This part joins a weeding robot's hoe blade to the shank above it, and it is replaced together with the worn blade. With the upper of two M10 bolts as datum, the second bolt lies 26 mm below it, the flat shank is 35 mm wide and ends 41 mm below, the blade's top face crosses the centreline 91 mm below and falls 8° toward the front, and the clamp overhead is 38 mm above, toward which the hoe can be raised by 18 mm. A stone may push the blade's tip back with 730 N, up to 109 mm to the side of this part, in abrasive soil; 240 are needed a year, besides spares.

A flat bar beside the shank is the simplest link that two bolts can release. It is 35 mm wide like the shank, and its lower edge is cut at 8° so that the blade sits on it without a gap for the weld.

The stone on the far wing tip decides thickness and steel. It twists the free part below the shank with 730 N × 109 mm = 80 N m. In a section of 35 × 8 mm that makes about 125 MPa of shear. S235 yields in shear at about 136 MPa and would have almost nothing left; S355 has about 205 MPa. Bending backward adds only some 22 MPa, because the 35 mm lie in the direction of travel.

The top ends 15 mm above the upper bolt with 5 mm corners, which leaves 23 mm below the clamp. Two 11 mm holes take the bolts. The outline and holes are laser-cut.

The model, in build123d:

```python
"""Share stem, drawn flat: x points forward and y up, and the face at z = 0 lies against the shank.

The origin is 59 mm above the upper bolt.
"""

import math
from build123d import *

CLEAR = {3: 3.4, 4: 4.5, 5: 5.5, 6: 6.6, 8: 9, 10: 11}  # clearance holes
SHANK_W = 35
SHANK_BOLTS = (-59, -85)
STEM_T, STEM_TOP, SHARE_Z, SHARE_PITCH = 8, -44, -150, 8


def outline(*corners):
    """A face through corners (u, v) or (u, v, radius)."""
    with BuildSketch() as face:
        Polygon(*[corner[:2] for corner in corners], align=None)
        for u, v, radius in (corner for corner in corners if len(corner) > 2 and corner[2]):
            fillet(face.vertices().sort_by_distance((u, v, 0))[0], radius)
    return face.sketch


def holes(diameter, *places):
    """Round holes in the current sketch."""
    with Locations(*places):
        Circle(diameter / 2, mode=Mode.SUBTRACT)


half, drop = SHANK_W / 2, SHANK_W / 2 * math.tan(math.radians(SHARE_PITCH))
with BuildPart() as stem:
    with BuildSketch():
        add(outline((half, STEM_TOP, 5), (-half, STEM_TOP, 5), (-half, SHARE_Z + drop), (half, SHARE_Z - drop)))
        holes(CLEAR[10], *[(0, z) for z in SHANK_BOLTS])
    extrude(amount=STEM_T)

result = stem.part
```
